The front of a robot's beam is open, with rails and a belt inside. A carriage reaches out of it above and below, and a strip has to close the space between, against solder splashes. 300 a year.

Datum: the beam's centreline, and the front faces of the two end tongues that the strip is fixed to.
- The tongues are 8 mm wide and 85 mm high, their front corners rounded to 3 mm, their outer faces 772 mm apart. Each has three M3 threads in its middle, 22 mm below and 24 and 35 mm above the centreline. A shoulder begins 7.5 mm behind the front face.
- The carriage's arms pass 48 mm above and below the centreline.
- Its plate runs 9 mm behind the datum face, with screw heads to 5 mm.
- In front, other plates run 9 mm off, with screw heads to 7.3 mm.
- No support is possible between the ends. Nobody is meant to lean on it.

With support at its ends only, a flat strip would be limp. The section is therefore a shallow channel, 90 mm high and 2 mm thick, with edges returned to 9 mm overall depth. The returns raise its second moment of area against a push from 60 to about 665 mm⁴.

It stays 3 mm clear of the carriage's arms and 2 mm clear of its plate. In front there are 7 mm, and 5.3 mm at the screw heads. The returns fit over the tongues with 0.5 mm above and below, which sets the height before the screws go in.

It is sawn from an anodised 6063 profile to 772 mm, flush with the tongues' outer faces. Six holes of 3.4 mm and broken ends finish it.

The weak point is a hand: 10 N at the middle bends it by about 2 mm, and then it touches the carriage's plate. It is a cover, not a grip.

The model, in CadQuery:

```python
"""Beam strip. Its front face lies at y = 0, 2 mm in front of the tongues' faces; y runs backward, and z up from the beam's centreline."""

import cadquery as cq

CLEAR = {2.5: 2.9, 3: 3.4, 4: 4.5, 5: 5.5, 6: 6.6, 8: 9}  # ISO 273 medium
SIDES = (-1, 1)
BEAM_HALF = 378
END_PLATE_T = 8
STRIP_H = 90
STRIP_T = 2
STRIP_BEND_R = 3
STRIP_RETURN = 9
STRIP_SCREW_Z = (-22, 24, 35)


def make_beam_strip():
    length = 2 * (BEAM_HALF + END_PLATE_T)
    inside = (
        cq.Workplane("XY", origin=(0, STRIP_T, 0))
        .box(length, STRIP_RETURN - STRIP_T, STRIP_H - 2 * STRIP_T, centered=(True, False, True))
        .edges("|X and <Y")
        .fillet(STRIP_BEND_R)
    )
    strip = (
        cq.Workplane("XY")
        .box(length, STRIP_RETURN, STRIP_H, centered=(True, False, True))
        .edges("|X and <Y")
        .fillet(STRIP_BEND_R + STRIP_T)
        .cut(inside)
    )
    return (
        strip.copyWorkplane(cq.Workplane("XZ"))
        .pushPoints([(s * (BEAM_HALF + END_PLATE_T / 2), z) for s in SIDES for z in STRIP_SCREW_Z])
        .hole(CLEAR[3], STRIP_T)
    )


result = make_beam_strip()
```
